- End cap between a frameless 42 mm square stepper motor and its holding brake, in an electric cylinder.
- Datum: the motor's end face, on the shaft's axis.
- Motor: recess 38 mm wide, 1.6 mm deep; windings stand out 3.4 mm within a 34 mm circle; their leads leave to one side.
- Shaft: 5 mm, with a 625 bearing (16 mm outside) from 5 to 10 mm beyond the datum. The shaft is located at its other end, so this bearing must float on a wave washer, 15.6 mm outside and 0.9 mm high in use.
- Brake: recess 22 mm wide, 1.6 mm deep; it may start up to 14 mm from the datum. Torque 0.5 N m.
- Four M3 tie screws on a 31 mm square pass through everything.
- A cover is held by an M3 screw on the leads' side, 8.5 mm from the datum.
- Yearly need: 180.

Everything here is about lining up motor, bearing and brake, so I mill the cap from 6061 aluminium with a pilot on each side: 37.96 mm into the motor and 21.96 mm into the brake. Both are 1.5 mm high, so they centre without reaching the recess floors, and the flat faces meet.

The body is 12 mm thick with the motor's 42 mm outline. A 35 mm pocket, 5 mm deep, clears the windings, and an 8 mm notch lets their leads out. The 16 mm bearing seat starts at the pocket's floor and is 5.9 mm deep: 5 for the bearing and 0.9 for the washer. A 12 mm hole passes the shaft and leaves a ledge for the washer. The brake pilot lies just under that ledge and brings the floor to 2.6 mm.

Four 3.4 mm holes take the tie screws, which also carry the brake's torque. The M3 side hole sits between notch and brake face. The part is anodised. That narrows the bearing seat by about 0.01 mm, so the seat is held to 16 H7 (16.000 to 16.018) after anodising; the bearing's outer ring can then slide on its washer.

CAD program (build123d, mm):

```python
"""Motor cap. z runs along the shaft toward the motor, whose end face (the datum) lies at z = 78; the leads leave toward -x."""

from typing import NamedTuple
from build123d import *

SIDES = (-1, 1)
UP = (0, 0, 1)
DOWN = (0, 0, -1)
RIGHT = (1, 0, 0)
LOW, HIGH = (Align.CENTER, Align.CENTER, Align.MIN), (Align.CENTER, Align.CENTER, Align.MAX)
PITCH = {3: 0.5, 4: 0.7, 5: 0.8, 6: 1, 8: 1.25, 10: 1.5}  # ISO metric coarse
CLEAR = {3: 3.4, 4: 4.5, 5: 5.5, 6: 6.6, 8: 9, 10: 11}  # ISO 273 medium
LEAD_IN = 0.5
BODY = 42
BODY_CORNER = 3
TIE_PITCH = 31
CAP_Z = 66
STATOR_Z = 78
REGISTER_D, REGISTER_L, WINDING_ROOM, WINDING_L = 38, 1.5, 35, 4
TAIL_BEARING = (5, 16, 5)
TAIL_BEARING_Z = 68
BRAKE_PILOT = 22
COVER_SCREWS_Z = (69.5, 213)
WAVE_HIGH = 0.9  # working height


class Bore(NamedTuple):
    """A drilled hole: its mouth, its way in, its diameter and full depth; a thread and its length; a countersink; whether it is reamed."""
    at: tuple
    way: tuple
    d: float
    depth: float
    tap: float = 0
    thread: float = 0
    sink: float = 0
    ream: bool = False


def tapped(at, way, m, length):
    return Bore(at, way, round(m - PITCH[m], 1), length + 3 * PITCH[m], m, length)


def drill(holes):
    for hole in holes:
        with Locations(Plane(hole.at, z_dir=hole.way)):
            Cylinder(hole.d / 2, hole.depth, align=LOW, mode=Mode.SUBTRACT)
            with Locations((0, 0, hole.depth)):
                Cone(hole.d / 2, 0, 0.3 * hole.d, align=LOW, mode=Mode.SUBTRACT)
            if hole.tap:
                Cylinder(hole.tap / 2, hole.thread, align=LOW, mode=Mode.SUBTRACT)
            if hole.sink:
                Cone(hole.sink / 2, 0, hole.sink / 2, align=LOW, mode=Mode.SUBTRACT)


def grid(x, y):
    return [(s * x / 2, t * y / 2) for s in SIDES for t in SIDES]


def octagon(across, corner):
    a, b = across / 2, across / 2 - corner
    return [(a, -b), (a, b), (b, a), (-b, a), (-a, b), (-a, -b), (-b, -a), (b, -a)]


def seat(d, mouth, floor):
    """A bore along z with a lead-in at its mouth."""
    with Locations(Plane((0, 0, mouth), z_dir=UP if floor > mouth else DOWN)):
        Cylinder(d / 2, abs(floor - mouth), align=LOW, mode=Mode.SUBTRACT)
        Cone(d / 2 + LEAD_IN, d / 2, LEAD_IN, align=LOW, mode=Mode.SUBTRACT)


TIES = grid(TIE_PITCH, TIE_PITCH)
CAP_HOLES = [tapped((-BODY / 2, 0, COVER_SCREWS_Z[0]), RIGHT, 3, 7)]
ROOM_L = WINDING_L + 1
LEAD_NOTCH = 8
SHOULDER_HOLE = 12
WAVE_Z = TAIL_BEARING_Z - WAVE_HIGH  # the tail bearing floats on its wave washer
STUB_TOP = TAIL_BEARING_Z + TAIL_BEARING[2]


def body_outline(z=0):
    with BuildSketch(Plane.XY.offset(z)) as outline:
        Polygon(*octagon(BODY, BODY_CORNER), align=None)
    return outline.sketch


def through_ties(top, bottom):
    with Locations(*[(x, y, top) for x, y in TIES]):
        Hole(CLEAR[3] / 2, top - bottom)


with BuildPart() as cap:
    extrude(body_outline(CAP_Z), STATOR_Z - CAP_Z)
    with Locations((0, 0, STATOR_Z)):  # pilot in the stator
        Cylinder(REGISTER_D / 2 - 0.02, REGISTER_L, align=LOW)
    with Locations((0, 0, STATOR_Z - ROOM_L)):
        Cylinder(WINDING_ROOM / 2, REGISTER_L + ROOM_L, align=LOW, mode=Mode.SUBTRACT)
        with Locations((-BODY / 2, 0, 0)):  # way out for the motor's leads
            Box(BODY / 3, LEAD_NOTCH, REGISTER_L + ROOM_L, align=LOW, mode=Mode.SUBTRACT)
    with Locations((0, 0, CAP_Z)):  # pilot in the brake
        Cylinder(BRAKE_PILOT / 2 - 0.02, REGISTER_L, align=HIGH)
    seat(TAIL_BEARING[1], STUB_TOP, WAVE_Z)
    with Locations((0, 0, WAVE_Z)):
        Hole(SHOULDER_HOLE / 2)
    through_ties(STATOR_Z, CAP_Z)
    drill(CAP_HOLES)

result = cap.part
```
